- What the guest's finger meets: the top of a desk bell's push rod, moving 5 mm down.
- Datum: the face that lands on the stop below, z = 0, on the rod's axis.
- Rod: blackened C45 steel, not hardened, 3 mm, with a lightly knurled tip pressed in from below. Its end comes to z = 4.5.
- Stop: a flat ring, 6.8 mm across with a 3.2 mm bore. The nut that carries it swells to 7.8 mm just beneath.
- Loads: 250 N straight down on the stop; 150 N slaps anywhere on the top, up to 15° off plumb.
- A light clapper lifts it back, so it may weigh 10 g at most.
- Seen from above beside leaf-ornamented brass lamps, and polished weekly; plating wears through.
- 3,000 a year.

A fingertip wants a broad top, while the clapper can lift only 10 g. A disc 21 mm across, about 3 mm thick at its middle field and thinner toward the edge, weighs about 8 g in brass CC754S.

It is sand cast face down. All ornament is on that face: 24 scallops round the border, a raised ring and a low centre boss. The other side is plain, so hub, underside and socket are turned in one set-up and the stop face runs true to the rod.

The hub is 6.5 mm across and 2 mm high, with a 0.8 mm fillet into the disc. On the stop it bears on about 20 mm², so 250 N gives 12 MPa.

The socket is 2.95 mm wide for the 3 mm tip. Its flat floor at 4.5 mm sets the height of the button on the rod, and 1.5 mm of metal remains above it. Edge slaps may loosen the tip; that needs a test.

The part in FreeCAD (millimetres):

```python
"""Button."""

import math

import FreeCAD as App
import Part
from FreeCAD import Vector

BUTTON_R, BUTTON_UNDER, BUTTON_EDGE, BUTTON_FIELD, BUTTON_H = 10.5, 2.9, 4, 5.2, 6
SCALLOPS, SCALLOP_R = 24, 1.3
BUTTON_RING_R, BUTTON_RING_W, BUTTON_RING_H, BUTTON_BOSS_R = 6.2, 1.6, 0.6, 4.4
HUB_D, HUB_H, HUB_FILLET = 6.5, 2, 0.8
SOCKET_D, SOCKET_L, SOCKET_MOUTH = 2.95, 4.5, 0.2  # the rod's knurled tip is pressed home on its flat floor


def button_blank():
    """The button before it is drilled."""
    ring_in, ring_out = BUTTON_RING_R - BUTTON_RING_W / 2, BUTTON_RING_R + BUTTON_RING_W / 2
    boss_h = BUTTON_H - BUTTON_FIELD
    dome_r = (BUTTON_BOSS_R**2 + boss_h**2) / (2 * boss_h)
    dome_mid = math.asin(BUTTON_BOSS_R / dome_r) / 2

    scallop_x = BUTTON_R - SCALLOP_R - 0.1
    scallop_h = BUTTON_FIELD - BUTTON_UNDER - 0.2
    scallop_top = Vector(scallop_x, 0, BUTTON_UNDER + 0.1 + scallop_h)
    scallop = Part.makeCone(SCALLOP_R, SCALLOP_R - 0.1, scallop_h, Vector(scallop_x, 0, BUTTON_UNDER + 0.1))
    scallop = scallop.makeFillet(
        SCALLOP_R - 0.2, [e for e in scallop.Edges if e.CenterOfMass.isEqual(scallop_top, 0.01)]
    )
    scallops = [scallop.rotated(Vector(0, 0, 0), Vector(0, 0, 1), i * 360 / SCALLOPS) for i in range(SCALLOPS)]

    outline = Part.makePolygon(
        [
            Vector(0, 0, 0),
            Vector(HUB_D / 2 - 0.2, 0, 0),
            Vector(HUB_D / 2, 0, 0.2),
            Vector(HUB_D / 2, 0, HUB_H),
            Vector(BUTTON_R, 0, BUTTON_UNDER),
            Vector(BUTTON_R - 0.2, 0, BUTTON_EDGE),
            Vector(ring_out, 0, BUTTON_FIELD),
        ]
    )
    ring = Part.Arc(
        Vector(ring_out, 0, BUTTON_FIELD),
        Vector(BUTTON_RING_R, 0, BUTTON_FIELD + BUTTON_RING_H),
        Vector(ring_in, 0, BUTTON_FIELD),
    )
    field = Part.LineSegment(Vector(ring_in, 0, BUTTON_FIELD), Vector(BUTTON_BOSS_R, 0, BUTTON_FIELD))
    dome = Part.Arc(
        Vector(BUTTON_BOSS_R, 0, BUTTON_FIELD),
        Vector(dome_r * math.sin(dome_mid), 0, BUTTON_H - dome_r + dome_r * math.cos(dome_mid)),
        Vector(0, 0, BUTTON_H),
    )
    axis = Part.LineSegment(Vector(0, 0, BUTTON_H), Vector(0, 0, 0))
    profile = Part.Wire(outline.Edges + [c.toShape() for c in (ring, field, dome, axis)])
    blank = Part.Face(profile).revolve(Vector(0, 0, 0), Vector(0, 0, 1), 360)
    blank = blank.makeFillet(
        HUB_FILLET, [e for e in blank.Edges if e.CenterOfMass.isEqual(Vector(0, 0, HUB_H), 0.1)]
    )
    return blank.multiFuse(scallops).removeSplitter()


socket = Part.makeCylinder(SOCKET_D / 2, SOCKET_L)
mouth = Part.makeCone(SOCKET_D / 2 + SOCKET_MOUTH, SOCKET_D / 2, SOCKET_MOUTH)
result = button_blank().cut(socket).cut(mouth)
Part.show(result)
```
